Under a drone's hub hangs a battery bay. Six posts carry its floor, and this is the one for the long sides: four per drone, 1,200 a year.

The hub's lower plate and the bay's floor are both 2 mm thick, with 108 mm between them. At each post both have two 2.7 mm holes, 7 mm apart along the bay, for M2.5 x 8 screws from outside. Measured from the bay's centre line, the holes lie at 78 mm, and the bar that guides the battery drawer reaches out to 75 mm.

Floor, batteries and payload weigh 210 N, and a hard landing doubles it. The posts share it unevenly, so reckon with up to 120 N of pull in one. Mass counts, as it all has to fly.

A pull of 120 N is little; the end threads set the section. An M2.5 thread in a 6 mm thick bar keeps 1.75 mm of metal on each side, and two threads 7 mm apart fit a width of 12. At 78 mm from the centre line, a 6 mm bar just reaches the drawer guide at 75.

So the post is a 108 x 12 x 6 bar, milled from 6061-T6. Each end has two blind M2.5 threads, 7 mm deep over an 8.5 mm drilling; the screws use 6 of that.

The rest can lose weight. One face has a recess 9 mm wide and 3 deep, and eight 8 mm holes at 11 mm pitch go through its floor. The recess starts 10 mm from each end, beyond the drillings. Beside a hole 21 mm² remain, so the pull gives 120 / 21 = 5.7 MPa.

The part in CadQuery (millimetres):

```python
"""Side upright, laid down along x: its top end is at x = 0, and its plain face, which goes toward the drawer guide, at z = 0."""

import cadquery as cq

PITCH = {2.5: 0.45, 3: 0.5, 5: 0.8}
THREAD_DEPTH, PILOT_DEPTH = 7, 8.5  # blind threads
UPRIGHT_L, UPRIGHT_W, UPRIGHT_T, UPRIGHT_SCREW = 108, 12, 6, 3.5
UPRIGHT_END, UPRIGHT_RECESS_W, UPRIGHT_RECESS = 11, 9, 3
UPRIGHT_HOLE, UPRIGHT_PITCH, UPRIGHT_HOLES = 8, 11, 8
FRONT_WINDOW_R = 3.2


def blind_thread(body, end, points, d):
    """Tapped holes in an end face, with the tap drill's run-out under them."""
    return (
        body.faces(end)
        .workplane(origin=(0, 0, UPRIGHT_T / 2))
        .pushPoints(points)
        .cboreHole(d - PITCH[d], d, THREAD_DEPTH, PILOT_DEPTH)
    )


UPRIGHT_TAPS = [(s * UPRIGHT_SCREW, 0) for s in (1, -1)]


def upright_recess():
    return (
        cq.Sketch()
        .rect(UPRIGHT_L - 2 * (UPRIGHT_END - 1), UPRIGHT_RECESS_W)
        .vertices()
        .fillet(FRONT_WINDOW_R)
    )


upright = (
    cq.Workplane("XY")
    .box(UPRIGHT_L, UPRIGHT_W, UPRIGHT_T, centered=(False, True, False))
    .faces(">Z")
    .workplane(origin=(UPRIGHT_L / 2, 0, 0))
    .placeSketch(upright_recess())
    .cutBlind(-UPRIGHT_RECESS)
    .faces("<Z")
    .workplane(origin=(UPRIGHT_L / 2, 0, 0))
    .rarray(UPRIGHT_PITCH, 1, UPRIGHT_HOLES, 1)
    .hole(UPRIGHT_HOLE)
)
for end in ("<X", ">X"):
    upright = blind_thread(upright, end, UPRIGHT_TAPS, 2.5)

result = upright
```
